Two cables, 5.5 and 2.4 mm thick, pass through a steering reducer whose inner shaft spins at 4,000 rpm. Design the tube that protects them and turns with the leg below. We build 400 a year.

Heights are from the reducer's output face.

- Leg: 12.5 mm bore from −13.5 to −1.5. An M4 set screw comes in radially at −7; the cables leave on the opposite side at the same height.
- Fast shaft: 14 mm bore from −1 to 51.5.
- Angle encoder's magnet ring: bore 14, underside at 66.2, bonded on.
- Bearing in the cap: bore 12, from 71.1 to 76.1; the cap closes over it at 76.5.
- A plastic sleeve, 9.96 across and 10 long, lines the mouth.

The encoder reads the leg's angle through this tube. It must lift out upward without breaking a bond.

The tube has to be thin, straight and non-magnetic, because an encoder ring sits on it. I turn it from 303 stainless.

The shank is 12.47 mm, which slides into the leg and leaves about 0.75 all round inside the fast shaft. The 10 mm bore takes both cables side by side and the sleeve at the mouth. At the bearing the outside drops to 11.99, with a wall of 1 mm.

A 17 mm collar carries the magnet ring. Above it, the shoulder under the bearing sets the ring's height when the tube is pushed up. The collar is wider than the shaft's bore, so the tube goes in and comes out from above.

The set screw bears on a flat, 5.7 from the centre, so it locks the angle and raises no burr on the fit. Opposite, an 8 mm window opens the foot for the cables. Its top is at −1.5, where the edge holds the cables 0.5 below the fast shaft. With the top 1 mm higher, the window would open 0.5 mm inside the shaft, and a cable pulled taut could rub on the spinning end.

The part in OpenSCAD (millimetres):

```openscad
// Cable tube, upright as fitted. Z = 0 lies 19 above the reducer's output face, so the brief's heights are z + 19.

$fn = 96;
eps = 0.01;

B6801 = [12, 21, 5, 14.9];
SHAFT_FIT = -0.01;
OUTPUT_RING = [30, 14, 2];
CHIP_H = 0.9;  // the output's angle sensor under the board
CHIP_GAP = 0.4;
BOARD_SEAT = 52.1;
BOARD_T = 1.6;
TUBE_D = 12.5;
TUBE_BORE = 10;
TUBE_COLLAR = [17, 2];
TUBE_Z = -32;
TUBE_FLOOR = -21;  // the floor keeps the window's top 0.5 below the fast shaft

// the foot: set screw, and the cables' way in
TUBE_FLAT = 5.7;
TUBE_FLAT_L = 10;
WINDOW_W = 8;
WINDOW_BACK = -3;
WINDOW_TOP = TUBE_FLOOR + 0.5;

TUBE_TOP = BOARD_SEAT + B6801[2] - 0.1;
RING_Z = BOARD_SEAT - BOARD_T - CHIP_H - CHIP_GAP - OUTPUT_RING[2];

// The (radius, z) corners of a turned section given as (diameter, z) or (diameter, z, chamfer).
function profile(steps) =
    let (n = len(steps), corners = [for (s = steps) [s[0] / 2, s[1]]])
    [for (k = [0 : n - 1])
        let (p = corners[k], c = steps[k][2])
        each (len(steps[k]) > 2
            ? [for (j = [k - 1, k + 1])
                let (d = corners[(j + n) % n] - p)
                p + d / norm(d) * c]
            : [p])];

TUBE_SHANK = TUBE_D - 0.03;
TUBE_LAND = OUTPUT_RING[1] - 0.04;
COLLAR_Z = RING_Z - TUBE_COLLAR[1];
TUBE = [
    [0, TUBE_Z],
    [TUBE_SHANK, TUBE_Z, 0.5],
    [TUBE_SHANK, COLLAR_Z],
    [TUBE_COLLAR[0], COLLAR_Z],
    [TUBE_COLLAR[0], RING_Z],
    [TUBE_LAND, RING_Z],
    [TUBE_LAND, BOARD_SEAT, 0.2],
    [B6801[0] + SHAFT_FIT, BOARD_SEAT],
    [B6801[0] + SHAFT_FIT, TUBE_TOP, 0.3],
    [TUBE_BORE, TUBE_TOP, 0.3],
    [TUBE_BORE, TUBE_FLOOR],
    [0, TUBE_FLOOR - TUBE_BORE / 2 * tan(20)]
];

module window_plan() {
    hull()
        for (x = [WINDOW_BACK + WINDOW_W / 2, WINDOW_BACK + 3 * WINDOW_W / 2])
            translate([x, 0]) circle(d = WINDOW_W);
}

module tube() {
    difference() {
        rotate_extrude() polygon(profile(TUBE));
        translate([0, 0, TUBE_Z - eps])
            linear_extrude(WINDOW_TOP - TUBE_Z + eps) window_plan();
        translate([-TUBE_FLAT - TUBE_D, -TUBE_D / 2, TUBE_Z - eps])
            cube([TUBE_D, TUBE_D, TUBE_FLAT_L + eps]);
    }
}

tube();
```
